Two upright plates carry the 80 mm square beam of a crane-hung lifter, and this is the one with the cooling fan. It takes 4.3 kN from the beam at rated load and must survive three times the lifted load. All positions are from the beam's axis, y sideways and z up, in mm.

A 10 mm lifting plate enters with a tenon 40 high at y 12, z 365. The fan, with a 115 opening and M4 screws on a 105 square, is centred at y 0, z 167. Housing covers end flush at y ±190, z 40 and z 405. Their M4 screws are at z 393, y -137, -34, 58 and 161, and at y ±178, z 77 and 325. Two M4 cable clips sit at z 273, y -33 and -138. The lifted sheet lies 290 below the axis. 200 a year.

Everything here is an outline or a hole, so one laser cut from 6 mm S235 makes the plate, and it welds readily to its neighbours.

The beam passes through an 82 mm window set 1 mm high. It therefore rests on the lower edge, with 1 mm free at each side and 2 mm above for sliding it in. The strip under the window is 35 mm deep. As a simple span of 82 mm under 4.3 kN it sees 44 N m, or 36 MPa, so three times the load is safe. Beside the window 74 mm of plate carries the pull upward on each side. A 60 mm radius leads from this narrow foot into the wide body.

The tenon's slot is 10.8 × 40.8 mm, loose enough to assemble before welding. M4 screws pass through 5.5 mm holes for the covers, which leaves room for weld distortion, and through 5 mm holes for fan and clips.

The model, in FreeCAD:

```python
"""Fan side."""

import math
import FreeCAD as App
import Part
from FreeCAD import Vector

SIDES = (-1, 1)
BEAM_W, BEAM_H, BEAM_R = 80, 80, 8  # S355: with the arms right out, 800 kg bend it to 106 MPa, under a third of yield
SLEEVE_H = 90
ARM_H = 50
ARM_Z = 225
BEAM_Z = ARM_Z + ARM_H / 2 + SLEEVE_H / 2
BOX_Y, BOX_TOP, BOX_BOTTOM = 190, 700, 335
SIDE_T, SIDE_FOOT_Y, SIDE_FOOT_Z, SIDE_NECK_R, BEAM_PLAY = 6, 115, 220, 60, 2
LUG_T = 10
LUG_Y = 12  # toward the handle, so that the lifter hangs within 1.5 degrees of level, empty and loaded
TENON_Z = 660
TENON_H = 40
TENON_PLAY = 0.8
COVER_HOLE = 5.5
COVER_SCREWS = [(LUG_Y + side * y, BOX_TOP - 12) for side in SIDES for y in (46, 149)]  # y, z
COVER_SCREWS += [(side * (BOX_Y - 12), z) for side in SIDES for z in (620, 372)]
CLIP_AT = [(y, 568) for y in (-33, -138)]
FAN_Z = 462
FAN_HOLES = 105
FAN_BORE = 115


def grid(a, b):
    """The corners of a rectangle about the origin."""
    return [(i * a / 2, j * b / 2) for i in SIDES for j in SIDES]


def outline(points):
    """A face through corners (u, v, radius)."""
    corners = [Vector(u, v, 0) for u, v, r in points]
    arcs = []
    for k, corner in enumerate(corners):
        r = points[k][2]
        a = (corners[k - 1] - corner).normalize()
        b = (corners[(k + 1) % len(corners)] - corner).normalize()
        half = a.getAngle(b) / 2
        middle = (a + b).normalize()
        arcs.append((
            corner + a * (r / math.tan(half)),
            corner + middle * (r / math.sin(half) - r),
            corner + b * (r / math.tan(half)),
        ))
    edges = []
    for arc, following in zip(arcs, arcs[1:] + arcs[:1]):
        edges.append(Part.Arc(*arc).toShape())
        edges.append(Part.LineSegment(arc[2], following[0]).toShape())
    return Part.Face(Part.Wire(edges))


def mirrored(half):
    """The corners of a symmetric outline, from those of its right half."""
    return [*half, *[(-u, v, r) for u, v, r in reversed(half)]]


def bore(shape, points, d):
    return shape.cut([Part.makeCylinder(d / 2, SIDE_T, Vector(x, y, 0)) for x, y in points])


def side_plate():
    """What both side plates share, seen from +X: x is the brief's y, and y is its z plus 295, so the beam's axis is at y 295."""
    up = Vector(0, 0, SIDE_T)
    plate = outline(mirrored([
        (SIDE_FOOT_Y, SIDE_FOOT_Z, 8),
        (SIDE_FOOT_Y, BOX_BOTTOM, SIDE_NECK_R),
        (BOX_Y, BOX_BOTTOM, 3),
        (BOX_Y, BOX_TOP, 3),
    ])).extrude(up)

    beam_x = (BEAM_W + BEAM_PLAY) / 2
    beam_bottom = BEAM_Z - BEAM_H / 2
    beam_hole = outline(mirrored([
        (beam_x, beam_bottom, BEAM_R - 2),
        (beam_x, beam_bottom + BEAM_H + BEAM_PLAY, BEAM_R - 2),
    ])).extrude(up)

    tenon_w, tenon_h = LUG_T + TENON_PLAY, TENON_H + TENON_PLAY
    tenon_hole = Part.makeBox(tenon_w, tenon_h, SIDE_T, Vector(LUG_Y - tenon_w / 2, TENON_Z - tenon_h / 2, 0))

    return bore(plate.cut([beam_hole, tenon_hole]), COVER_SCREWS, COVER_HOLE)


part = side_plate()
part = bore(part, [(0, FAN_Z)], FAN_BORE)
part = bore(part, [(x, FAN_Z + y) for x, y in grid(FAN_HOLES, FAN_HOLES)], 5)
part = bore(part, CLIP_AT, 5)

result = part
Part.show(result)
```
